Where a suction pad is bolted to a glass lifter's arm, an M16 stud crosses a hollow steel tube, 45 mm square with 3 mm walls, and tightening it would crush the tube without support from inside. This part gives that support at each of twelve pad positions, 960 a year; a 44 mm washer bears on one side of the tube and a 44 mm boss on the other, and the tube's walls will be drilled to suit the part. The nut may clamp with 40 kN, the pad pulls with 2.6 kN at most, and users move pads by hand on wet building sites.

What the joint lacks is a solid path for the clamping force between washer and boss. A plain sleeve gives it, turned and drilled from S355 bar so that it welds to the tube.

The length is 46 mm, 1 mm more than the tube. Set midway, welded in and dressed flush, the sleeve takes the force directly and keeps the thin walls flat. At 45 mm it would end 0.25 mm below each face of a tube that measures 45.5 mm, as a 45 mm one may; at 46 mm it still stands 0.25 mm proud there. Both ends have a 2 mm chamfer at 45 degrees round the outside. Square ends would leave the weld no groove, and dressing would grind off all but what had melted into the joint; with the chamfer, about 1.5 mm of weld stays below the tube's face when the ends are ground flush.

The 17 mm bore lets an M16 stud slide through by hand. The outside is 24.9 mm, for a 25 mm hole, which makes the wall about 4 mm and the section 260 mm2. At 40 kN the sleeve sees 154 MPa, less than half of what the steel bears. At the ground ends the chamfer leaves 133 mm2 of it in a 45.5 mm tube: 301 MPa if the weld bore nothing, still below the 345 MPa at which such bar yields. A thicker one would cut more out of the walls that carry the arm's bending.

Its ends are alike, so it can't be fitted the wrong way round.

The model, in CadQuery, shows the sleeve before it is welded in and dressed:

```python
"""Arm sleeve. Welded in and dressed flush, so that the pad's nut clamps solid steel."""

import cadquery as cq

CLEAR = {3: 3.4, 4: 4.5, 5: 5.5, 6: 6.6, 8: 9, 10: 11, 16: 17}
ARM = 45
SLEEVE_D = 25
STEM_D = 16
PROUD, BEVEL = 0.5, 2  # stands out of each face of the tube until dressed; groove for the weld

bore = CLEAR[STEM_D]
d = SLEEVE_D - 0.1
foot, top = -PROUD, ARM + PROUD

result = (
    cq.Workplane("XY", origin=(0, 0, foot))
    .circle(d / 2)
    .extrude(top - foot)
    .edges("%CIRCLE")
    .chamfer(BEVEL)  # before the bore, so only the outside gets it
    .faces(">Z")
    .workplane(origin=(0, 0, top))
    .hole(bore)
)
```
